- Forms the sealing face of a brazed oil cooler against a flat cast pad. Origin at the cooler's middle, x along it, mm.
- Above: a clad 3 mm base plate, brazed on, with 14 mm ports at (±50, ±17.5) and 3 mm vents at (±43.5, -2.5) and (±56.5, -2.5).
- Below: round-ended passages in the pad. Oil, 15.5 wide: from (-50, -17.5) to (-50, -18.9), a short oval, and from (16, -21) to (50, -17.5). Coolant, 13.5 wide: (-63, 10) to (-52, 17.5), and (-24, 12) to (50, 17.5). Each has a 5.5 mm land round it, but 4.1 at the oval's -y end.
- Seals: loops of 2.5 mm cord, 21, 19, 17 and 17 wide inside, in that order.
- M6 screws: (81.5, 22.5), (73, -38), (-3, -44.5), (-69, -50.5), (-75, 26.5). Locating pins, 6 mm: (79.5, 9), (-70, -38.5).
- Proof: oil 10 bar, coolant 3 bar.
- 100,000 a year.

The seals need a flat face after a furnace pass, so this is a plain 3 mm plate of 3003-H14 with no forming, pierced and blanked in one stroke. The base plate's cladding supplies the braze.

The four grooves are then milled, 3.4 wide and 1.9 deep. That squeezes the 2.5 mm cord by 24% and fills the groove to 76%. Each groove's outer wall is 0.6 mm narrower than its loop, so the loop stays put while the cooler is lowered.

The oil ports are 14 mm. The coolant holes are 10.5 mm, which leaves about 2 mm of wall inside the groove; at 14 mm only 0.3 would remain. The hole at the inlet sits at x = -52, on the end of its passage.

One pin gets a 6.15 mm hole, the other a slot of that width along the line between them, which takes up 0.3 mm of spacing error either way. Ears reach out to the 6.6 mm screw holes, and the four vents go straight through.

The part in FreeCAD (millimetres):

```python
"""Backing plate."""

import FreeCAD as App
import Part
from FreeCAD import Vector

PORT_X, PORT_Y, PORT_D = 50, 17.5, 14  # coolant in the upper row, oil in the lower
OIL_IN, _, OIL_OUT, COOLANT_OUT = [(x, y) for x in (-PORT_X, PORT_X) for y in (-PORT_Y, PORT_Y)]
VENT_SPREAD, VENT_Y, VENT_D = 6.5, -2.5, 3  # they carry on the base plate's vents, between the seals
VENTS = [(x + side * VENT_SPREAD, VENT_Y) for x in (-PORT_X, PORT_X) for side in (-1, 1)]
SCREWS = [(81.5, 22.5), (73, -38), (-3, -44.5), (-69, -50.5), (-75, 26.5)]
PINS = [(79.5, 9), (-70, -38.5)]
SCREW_HOLE = 6.6
BACKING_T = 3  # a flat plate under the base holds the seals in its grooves and stiffens the ears
BACKING_OUTLINE = [(-84, 35.5, 9), (92.5, 33.5, 9), (92.5, -7, 6), (73.5, -7, 11), (73.5, -25.5, 10), (86, -38, 9), (73, -51, 9),  # x, y, radius
                   (61, -39, 10), (11.5, -41, 10), (-2.5, -57.5, 9), (-15.5, -47, 8), (-37.5, -59.5, 23), (-78, -59.5, 9), (-79, 9, 15), (-84, 18, 9)]
PIN_FIT = 6.15
PIN_SLOT_ENDS = [(PINS[1][0] + 0.3 * k, PINS[1][1] + 0.1 * k) for k in (-1, 1)]
FEED, SUPPLY, RETURN, SUPPLY_PORT = (16, -21), (-63, 10), (-24, 12), (-52, PORT_Y)  # ends of the pad's passages; the last is where coolant enters the cooler
OIL, COOLANT = (PORT_D, 19, 15.5), (10.5, 17, 13.5)  # across this plate's hole, the inside of its seal, and the pad's passage
OIL_PORT_RING = 21  # a size larger, since the pad's passage has an oval mouth there
PASSAGES = [
    (OIL_IN, OIL_IN, (PORT_D, OIL_PORT_RING, OIL[2])), (FEED, OIL_OUT, OIL), (SUPPLY, SUPPLY_PORT, COOLANT), (RETURN, COOLANT_OUT, COOLANT)]
BACKING_HOLES = [*[([port], size[0]) for _, port, size in PASSAGES], (SCREWS, SCREW_HOLE), (PINS[:1], PIN_FIT), (VENTS, VENT_D)]
CORD, GROOVE_W, GROOVE_DEPTH = 2.5, 3.4, 1.9  # face seals: squeezed 24%, grooves filled to 76%
RING_GRIP = 0.6  # keeps them in their grooves until the joint is shut


def slot(a, b, width, height):
    """A round-ended block from a to b; a cylinder if they are one point."""
    start, end = Vector(*a, 0), Vector(*b, 0)
    if a == b:
        return Part.makeCylinder(width / 2, height, start)
    along = (end - start).normalize() * (width / 2)
    across = Vector(-along.y, along.x, 0)
    outline = [
        Part.LineSegment(start - across, end - across),
        Part.Arc(end - across, end + along, end + across),
        Part.LineSegment(end + across, start + across),
        Part.Arc(start + across, start - along, start - across),
    ]
    wire = Part.Wire([curve.toShape() for curve in outline])
    return Part.Face(wire).extrude(Vector(0, 0, height))


def rounded_plate(corners, thickness):
    points = [Vector(x, y, 0) for x, y, _ in corners]
    plate = Part.Face(Part.makePolygon(points + points[:1])).extrude(Vector(0, 0, thickness))
    for x, y, radius in corners:
        middle = Vector(x, y, thickness / 2)
        corner = min(plate.Edges, key=lambda edge: edge.CenterOfMass.distanceToPoint(middle))
        plate = plate.makeFillet(radius, [corner])
    return plate


def groove_width(ring):
    """Across a seal groove's outer wall, which the ring lies against."""
    return ring + 2 * CORD - RING_GRIP


def seal_groove(a, b, width):
    return slot(a, b, width, GROOVE_DEPTH).cut(slot(a, b, width - 2 * GROOVE_W, GROOVE_DEPTH))


plate = rounded_plate(BACKING_OUTLINE, BACKING_T)
for places, d in BACKING_HOLES:
    for x, y in places:
        plate = plate.cut(Part.makeCylinder(d / 2, BACKING_T, Vector(x, y, 0)))
plate = plate.cut(slot(*PIN_SLOT_ENDS, PIN_FIT, BACKING_T))
for a, b, (_, ring, _) in PASSAGES:
    plate = plate.cut(seal_groove(a, b, groove_width(ring)))

result = plate
Part.show(result)
```
